The shaft of a 23 N m, 3,000 rpm servo motor takes 686 N sideways at its tip; stations count from the mounting face, forward positive. The coupling needs 22 h6 from 49 to 19 mm with a 6 x 6 x 28 key and an M5 centre; a 25 mm lip seal runs at 11.5 to 4.5, and a 25 mm bearing sits at -3 to -18, held in front by a 1.2 mm circlip. A rotor core with 36 mm bore and 5 mm wide, 2 mm high inner tongues fills -40 to -130 between two 6 mm balance rings; a 25 mm brake hub with an 8 x 7 x 20 key and circlip follows at -158 to -182, a 20 mm bearing at -217 to -231, and a 10 mm encoder hub with a set screw near -243. Build rate: 20,000 a year.

Every piece that encircles the shaft must slide on from one end or the other, so the diameters fall both ways from a single 39 mm collar at -28 to -34. The front balance ring and rotor core are pressed against it from behind. I turn the shaft from C45 bar, harden the track of the lip seal and grind the seats between centres.

The worst section is the front circlip groove, 23.9 mm across and 52 mm from the load. It sees 35.7 N m of bending, or 27 MPa, and 23 N m of torque, or 8.6 MPa in shear. Together they make an equivalent stress (von Mises) of 30.5 MPa before the notch effect, which C45 bears easily.

The rotor seat is 0.05 mm over the core's bore. Its keyway is 2.3 mm deep, with a floor just above the 31 mm step behind, so the tongues enter freely from the rear. Keyways and encoder flat lie in one line: they are milled in one setting, and the encoder's index has a fixed place relative to the magnets. The output keyway is open at the tip.

The part in build123d (millimetres):

```python
"""Shaft."""

import math
from build123d import *

DRAFT = 1
LEAD_IN = 0.5
PITCH = {3: 0.5, 4: 0.7, 5: 0.8, 6: 1}
RUN_OUT = 3  # pitches of drilled hole under a thread
CORE_AT = -40
CORE_KEYWAY_W = 5.1
CORE_KEYWAY_DEPTH = 2.3
BALANCE_T = 6
FRONT_BEARING, FRONT_BEARING_AT = (25, 52, 15, 33.6), -3  # 6205
REAR_BEARING, REAR_BEARING_AT = (20, 47, 14, 28.6), -217  # 6204
RETAINER_AT = FRONT_BEARING_AT - FRONT_BEARING[2]
CLIP_GROOVE_D = 23.9
CLIP_GROOVE_W = 1.3
BRAKE_HUB_L = 24
BRAKE_HUB_AT = -158
SHAFT_D, TIP_AT, COLLAR_AT = 22, 49, 19  # h6
SHOULDER_D, STOP_D, STOP_L, SEAT_D, SEAT_END_AT, BRAKE_SEAT_D = 31, 39, 6, 36, -138, 25
STUB_D, STUB_AT, TAIL_AT, FLAT_AT, FLAT_DEPTH = 10, -232, -247, -239, 0.5
BEARING_FIT, PRESS_FIT, SLIP_FIT = 0.004, 0.05, 0.02
KEY_FIT = 0.03
TIP_THREAD, TIP_THREAD_L = 5, 12
TIP_CENTRE_D, TAIL_CENTRE_D, CENTRE_PILOT_D, CENTRE_PILOT_L = 7, 5.3, 2.5, 5.5  # DIN 332 centres of 60 degrees
KEY_W = 6
KEY_DEPTH = 3.5
KEY_AT = 24
BRAKE_KEY_W = 8
BRAKE_KEY_L = 20
BRAKE_KEY_DEPTH = 4
BRAKE_KEY_AT = BRAKE_HUB_AT - BRAKE_HUB_L / 2
CLIP_GROOVES_AT = (FRONT_BEARING_AT, BRAKE_HUB_AT - BRAKE_HUB_L - CLIP_GROOVE_W)


def lean(length, angle=DRAFT):
    return length * math.tan(math.radians(angle))


def outline(points, plane=Plane.XY):
    """A polygon; a third number rounds that corner."""
    with BuildSketch(plane) as shape:
        with BuildLine():
            Polyline(*[p[:2] for p in points], close=True)
        make_face()
        for x, y, radius in (p for p in points if len(p) == 3):
            fillet(shape.vertices().sort_by_distance((x, y, 0))[0], radius)
    return shape.sketch


def half_section(points):
    """Corners as (radius, z), to revolve about z."""
    return outline(points, Plane.XZ)


def annulus(outside, bore, z=0):
    with BuildSketch(Plane.XY.offset(z)) as shape:
        Circle(outside / 2)
        Circle(bore / 2, mode=Mode.SUBTRACT)
    return shape.sketch


def drill_depth(size, thread_l):
    return thread_l + RUN_OUT * PITCH[size]


def tapped_hole(size, thread_l):
    """A blind tapped hole from z = 0 downward."""
    core, depth = (size - PITCH[size]) / 2, drill_depth(size, thread_l)
    with BuildPart() as hole:
        revolve(half_section([(0, 0), (size / 2, 0), (size / 2, -thread_l), (core, -thread_l), (core, -depth), (0, -depth - lean(core, 31))]), Axis.Z)
    return hole.part


def drilled_hole(d, depth):
    """A blind hole from z = 0 downward."""
    with BuildPart() as hole:
        revolve(half_section([(0, 0), (d / 2, 0), (d / 2, -depth), (0, -depth - lean(d / 2, 31))]), Axis.Z)
    return hole.part


STOP_AT = CORE_AT + BALANCE_T
FRONT_STEPS = [
    (SHAFT_D, TIP_AT, COLLAR_AT),
    (FRONT_BEARING[0] + BEARING_FIT, COLLAR_AT, RETAINER_AT),
    (SHOULDER_D, RETAINER_AT, STOP_AT + STOP_L),
    (STOP_D, STOP_AT + STOP_L, STOP_AT)]
REAR_STEPS = [
    (STUB_D - SLIP_FIT, TAIL_AT, STUB_AT),
    (REAR_BEARING[0] + BEARING_FIT, STUB_AT, REAR_BEARING_AT),
    (BRAKE_SEAT_D - SLIP_FIT, REAR_BEARING_AT, BRAKE_HUB_AT),
    (SHOULDER_D, BRAKE_HUB_AT, SEAT_END_AT),
    (SEAT_D + PRESS_FIT, SEAT_END_AT, STOP_AT)]
ROOT_FILLET = 0.4


def stepped(steps, lead_in=LEAD_IN):
    """Corners of a row of shaft steps, each with its lead-in."""
    points = []
    for d, start, shoulder in steps:
        points += [(d / 2 - lead_in, start), (d / 2, start + math.copysign(lead_in, shoulder - start)), (d / 2, shoulder, ROOT_FILLET)]
    return points


tip_hole, tail_hole = tapped_hole(TIP_THREAD, TIP_THREAD_L), drilled_hole(CENTRE_PILOT_D, CENTRE_PILOT_L)
with BuildPart() as shaft:
    revolve(half_section([(0, TIP_AT), *stepped(FRONT_STEPS)[:-1], (STOP_D / 2, STOP_AT), *stepped(REAR_STEPS)[::-1], (0, TAIL_AT)]), Axis.Z)
    for end, turn, mouth, hole in ((TIP_AT, 0, TIP_CENTRE_D / 2, tip_hole), (TAIL_AT, 180, TAIL_CENTRE_D / 2, tail_hole)):
        with Locations(Location((0, 0, end), (turn, 0, 0))):
            add(hole, mode=Mode.SUBTRACT)
            Cone(0, mouth, lean(mouth, 60), align=(Align.CENTER, Align.CENTER, Align.MAX), mode=Mode.SUBTRACT)
    for at in CLIP_GROOVES_AT:
        extrude(annulus(SHOULDER_D, CLIP_GROOVE_D, at), CLIP_GROOVE_W, mode=Mode.SUBTRACT)
    with BuildSketch(Plane.YZ.offset(SHAFT_D / 2 - KEY_DEPTH)):
        SlotCenterPoint((0, TIP_AT), (0, KEY_AT), KEY_W - KEY_FIT)
    extrude(amount=KEY_DEPTH, mode=Mode.SUBTRACT)
    with BuildSketch(Plane.YZ.offset(BRAKE_SEAT_D / 2 - BRAKE_KEY_DEPTH)):
        with Locations((0, BRAKE_KEY_AT)):
            SlotOverall(BRAKE_KEY_L, BRAKE_KEY_W - KEY_FIT, rotation=90)
    extrude(amount=BRAKE_KEY_DEPTH, mode=Mode.SUBTRACT)
    with BuildSketch(Plane.YZ.offset(SEAT_D / 2 - CORE_KEYWAY_DEPTH)):
        with Locations((0, (CORE_AT + SEAT_END_AT) / 2)):
            SlotCenterToCenter(CORE_AT - SEAT_END_AT, CORE_KEYWAY_W, rotation=90)
    extrude(amount=2 * CORE_KEYWAY_DEPTH, mode=Mode.SUBTRACT)
    with Locations((STUB_D / 2 - FLAT_DEPTH, 0, FLAT_AT)):  # flat for the encoder hub's screw
        Box(STUB_D, STUB_D, FLAT_AT - TAIL_AT, align=(Align.MIN, Align.CENTER, Align.MAX), mode=Mode.SUBTRACT)

result = shaft.part
```
